Design the open frame that carries a valve's actuator above its housing, so that a stem leak shows. Heights are from the housing's top face.

Below: a flange 94 mm across, gripped with the housing's by a clamp with 15 degree flanks, 2 thick at the rim, 83 mm opening. The housing's cap has a 75.9 mm collar standing 3 high, to be held down against 3.8 kN; above it the cap is 71 mm across, domed to 12.

Above: the actuator's cover rests at 78, with a 57.9 mm spigot reaching 6 down and four M8 threads on an 88 mm circle. Its cylinder surrounds that place from 72 up, 108.8 mm inside and 112 outside, with an 8 mm notch. Setting the valve twists the cylinder with up to 40 Nm.

Two 17 mm spanners must reach the stem at 21. Loads: 1.53 kN upward, 250 N sideways at 270. Washed down daily. 1,000 a year.

Most of this frame is air. Turned from bar, nine tenths would be swarf, so it is investment cast in 304. Only both ends and the clamp's flank are turned, and the screw holes drilled.

Two uprights, 38 mm wide and 4 mm thick, leave windows 64 mm wide and 66 mm high for spanners and for seeing a leak. The sideways pull bends them at the foot with 250 x 0.264 = 66 Nm, about 34 MPa; the upward load adds 5.

The foot is recessed over the cap's collar and stays 0.05 mm short of the housing, so the clamp nips the collar first.

The top ring is 6 mm thick, with a 58 mm eye for the cover's spigot and four 9 mm holes. A key on its rim, 7.4 mm wide, lies in the cylinder's notch. At 40 Nm it carries 730 N on about 1 x 6 mm, 120 MPa, which cast 304 bears.

CAD program (FreeCAD, mm):

```python
"""Lantern. Its foot clamps the cap's collar before it meets the housing. stock: what the casting has over the machined faces; the flank has half of it."""

import FreeCAD as App
import Part
from FreeCAD import Vector
from math import cos, radians, sin, tan

FIT = 0.1
LOOSE = 0.3
FLANGE_R, FLANGE_T, FLANGE_TAPER = 47, 2, 15
NECK_R, BORE_R, REGISTER_R, REGISTER_H = 40, 36, 38, 3
CENTRING_R = REGISTER_R - FIT / 2
LANTERN_H, LANTERN_FOOT, LANTERN_RING_T, UPRIGHT_W, WINDOW_W = 78, 6, 6, 38, 64
LANTERN_RING_R, LANTERN_EYE_R, FOOT_GAP = 54, 29, 0.05
KEY_W = 7.4
SCREW_CIRCLE_R = 44
SCREW_HOLE = 9
CYLINDER_R = 56


def flank(r):
    """A clamp flange's thickness at radius r."""
    return FLANGE_T + (FLANGE_R - r) * tan(radians(FLANGE_TAPER))


def nearest_edge(shape, point):
    """The edge whose centre is nearest to the point."""
    return min(shape.Edges, key=lambda e: e.CenterOfMass.distanceToPoint(point))


def upright_edges(shape):
    """The edges that run along Z."""
    return [e for e in shape.Edges if abs(e.Vertexes[0].Z - e.Vertexes[-1].Z) > 1]


stock = 0

foot, under, top, eye = FOOT_GAP - stock, LANTERN_H - LANTERN_RING_T, LANTERN_H + stock, LANTERN_EYE_R - stock
bore = [(BORE_R, foot)] if stock else [(BORE_R, REGISTER_H), (CENTRING_R + FIT / 2, REGISTER_H), (CENTRING_R + FIT / 2, foot)]
rim_z, neck_z = FLANGE_T + stock / 2, flank(NECK_R) + stock / 2

profile = [*bore, (FLANGE_R, foot), (FLANGE_R, rim_z), (NECK_R, neck_z), (NECK_R, LANTERN_FOOT), (BORE_R, LANTERN_FOOT)]
outline = Part.makePolygon([Vector(r, 0, z) for r, z in profile + profile[:1]])
flange = Part.Face(outline).revolve(Vector(0, 0, 0), Vector(0, 0, 1), 360)
flange = flange.makeFillet(0.5, [nearest_edge(flange, Vector(0, 0, rim_z))])
flange = flange.makeFillet(1, [nearest_edge(flange, Vector(0, 0, neck_z))])

base = Vector(0, 0, LANTERN_FOOT)
uprights = Part.makeCylinder(NECK_R, under - LANTERN_FOOT, base)
uprights = uprights.cut(Part.makeCylinder(BORE_R, under - LANTERN_FOOT, base))
uprights = uprights.common(
    Part.makeBox(4 * NECK_R, UPRIGHT_W, 2 * LANTERN_H, Vector(-2 * NECK_R, -UPRIGHT_W / 2, -LANTERN_H))
)
uprights = uprights.cut(
    Part.makeBox(WINDOW_W, 4 * NECK_R, 2 * LANTERN_H, Vector(-WINDOW_W / 2, -2 * NECK_R, -LANTERN_H))
).removeSplitter()
uprights = uprights.makeFillet(1.5, [e for e in upright_edges(uprights) if abs(e.CenterOfMass.y) > 1])

ring = Part.makeCylinder(LANTERN_RING_R, top - under, Vector(0, 0, under))
ring = ring.cut(Part.makeCylinder(eye, top - under, Vector(0, 0, under)))
eye_edges = [
    e
    for e in ring.Edges
    if isinstance(e.Curve, Part.Circle) and abs(e.Curve.Radius - eye) < 0.01 and abs(e.CenterOfMass.z - top) < 0.01
]
ring = ring.makeFillet(0.5, eye_edges)

key = Part.makeBox(KEY_W, KEY_W, top - under, Vector(LOOSE - CYLINDER_R, -KEY_W / 2, under))
key = key.makeFillet(0.3, upright_edges(key))

lantern = uprights.fuse([ring, key]).removeSplitter()
root_edges = []
for e in lantern.Edges:
    if abs(e.CenterOfMass.z - under) < 0.01:
        middle = e.valueAt((e.FirstParameter + e.LastParameter) / 2)
        if BORE_R - 1 < middle.distanceToPoint(Vector(0, 0, under)) < NECK_R + 1:
            root_edges.append(e)
lantern = lantern.makeFillet(0.6, root_edges).fuse(flange)

if not stock:
    screw_holes = []
    for angle in (45, 135, 225, 315):
        a = radians(angle)
        position = Vector(SCREW_CIRCLE_R * cos(a), SCREW_CIRCLE_R * sin(a), under)
        screw_holes.append(Part.makeCylinder(SCREW_HOLE / 2, LANTERN_RING_T, position))
    lantern = lantern.cut(screw_holes)

result = lantern
Part.show(result)
```
